At the end of each stroke of an air-driven pump, a moving plate has to open a small air valve. This is the valve's moving piece. Datum: the flat seat, outward positive, in mm.

- Outward of the seat: a bore of 11.4, ending at a plug at +32.
- Inward: a throat of 7 down to -10, then a guide hole of 5 down to -17, where the pump chamber begins.
- The plate comes to -18 and must open the valve by 2.
- Closing spring: 9 outside, 7 inside, 31 free, 2.4 N/mm, resting on the plug. It needs at least 15 N when shut, because chamber air pushes the valve open with 8 N.
- Chamber and throat stay sealed from each other by an O-ring 3.2 x 1.
- Opening force up to 38 N, about 300 times a minute; 4.1 bar of dry air.
- 1,000 pieces a year.

The stem's length follows from the plate. It reaches to -20 mm, so a plate that stops at -18 mm lifts it by 2 mm. At 4.9 mm diameter it slides in the 5 mm hole.

The O-ring groove is centred 15.3 mm below the seat. Shut or open, it stays inside the guide hole. The groove's 3.3 mm root is the weakest section, and 38 N puts 4.4 MPa on it. PEEK takes that repeated blow and keeps its size.

The head is 10 mm across, so it laps the throat by 1.5 mm all round and still lets air past in the 11.4 mm bore. Its 8 mm length leaves 24 mm for the spring, which then pushes with 7 x 2.4 = 17 N. A spigot of 6.5 x 6 mm centres the coils. Every surface is round about one axis, so the piece is turned complete.

CAD program (build123d, mm):

```python
"""Poppet."""

from build123d import *

BODY_W = 106
JOINT = BODY_W / 2
THROW = 8
BACKING_T = 2
RUN = 0.1
PILOT_HOLE = 5
PILOT_LIFT = 2
PILOT_SEAT = 81
POPPET_D = 10
POPPET_L = 8
POPPET_RING_AT = -15.3
POPPET_RING = (3.2, 1)
POPPET_GROOVE = 1.3
SPRING_D = 9
SPRING_WIRE = 1


def turned(*corners):
    """A round piece about Z from the corners (diameter, z) or (diameter, z, fillet) of its section."""
    with BuildPart() as piece:
        with BuildSketch(Plane.XZ) as half:
            Polygon(*[(c[0] / 2, c[1]) for c in corners], align=None)
            for d, z, r in (c for c in corners if len(c) == 3):
                fillet(half.vertices().sort_by_distance((d / 2, z, 0))[0], r)
        revolve(axis=Axis.Z)
    return piece.part


def band(d, to, middle, width):
    """Corners of a groove or land that steps from diameter d to another and back, z rising."""
    return [(d, middle - width / 2), (to, middle - width / 2), (to, middle + width / 2), (d, middle + width / 2)]


tip, stem, guide = JOINT + BACKING_T + THROW - PILOT_LIFT - PILOT_SEAT, PILOT_HOLE - RUN, SPRING_D - 2 * SPRING_WIRE - 0.5

result = turned((0, tip), (stem, tip, 0.5), *band(stem, POPPET_RING[0] + 0.1, POPPET_RING_AT, POPPET_GROOVE), (stem, 0), (POPPET_D, 0), (POPPET_D, POPPET_L),
              (guide, POPPET_L), (guide, POPPET_L + 6), (0, POPPET_L + 6))
```
